A shaken steel trough carries wet tumbling media. This part closes its feed end and ties its side walls together. Heights z are from the floor, x from the trough's middle.

- The walls' outer faces are at x = ±268, from z 210 to 588, except between z 325 and 450, where the walls fold in to x = ±245. Their folds have 6 mm outside radii.
- The trough's floor meets the part with its underside at z 272 on the -x side, rising to 286 on the +x side.
- A feed tray passes over the part: underside at z 474.5, outer sides at x = ±240, open above.
- Two upright props under the tray, at x = ±120, push against the part from z 272 upward.
- The tray holds up to 35 kg, centred 135 mm behind the part, and shakes at ±2.1 g upright, 24 times a second.
- The inner face is coated after assembly.
- 60 a year.

The part joins walls, floor and tray, so I make it one flat plate that all of them can be welded to. It is 3 mm S235, laser cut, with no folds.

Its outline follows the walls' outermost faces: 536 mm wide, z 210 to 588, with 6 mm corners to match their folds. Where the walls fold in, its sides run straight on and stand 23 mm beyond them. Running down past the floor to z 210, it also ties the walls together below the floor. A notch 480 mm wide, down to z 474.5, lets the tray through and leaves a 28 mm upright at each side to close the walls' ends.

The loaded tray presses with 343 x 3.1 = 1,060 N. Over 135 mm of overhang and 195 mm between tray and floor, the props push with about 730 N. They do so at the floor's level, where its edge backs the plate, so 3 mm need not carry that thrust in bending.

CAD program (CadQuery, mm):

```python
"""Rear plate."""

import math
import cadquery as cq


def tan(degrees):
    return math.tan(math.radians(degrees))


SHEET, BEND = 3, 3  # sheet of the box, and its inner bend radius
BOX_X, BOX_LENGTH, BOX_LOW, BOX_TOP = 268, 1300, 210, 588
TRAY_X = 240
TRAY_FROM = 1278
TRAY_Z = 473
TRAY_SLOPE = 4


def tray_z(y):
    """Height of the tray's underside."""
    return TRAY_Z + (y - TRAY_FROM) * tan(TRAY_SLOPE)


tray_low = tray_z(BOX_LENGTH)
opening = (
    cq.Workplane("XY")
    .box(2 * TRAY_X, SHEET, BOX_TOP - tray_low, centered=(True, False, False))
    .translate((0, BOX_LENGTH, tray_low))
)
plate = (
    cq.Workplane("XY")
    .box(2 * BOX_X, SHEET, BOX_TOP - BOX_LOW, centered=(True, False, False))
    .translate((0, BOX_LENGTH, BOX_LOW))
    .edges("|Y")
    .fillet(SHEET + BEND)
    .cut(opening)
)

result = plate
```
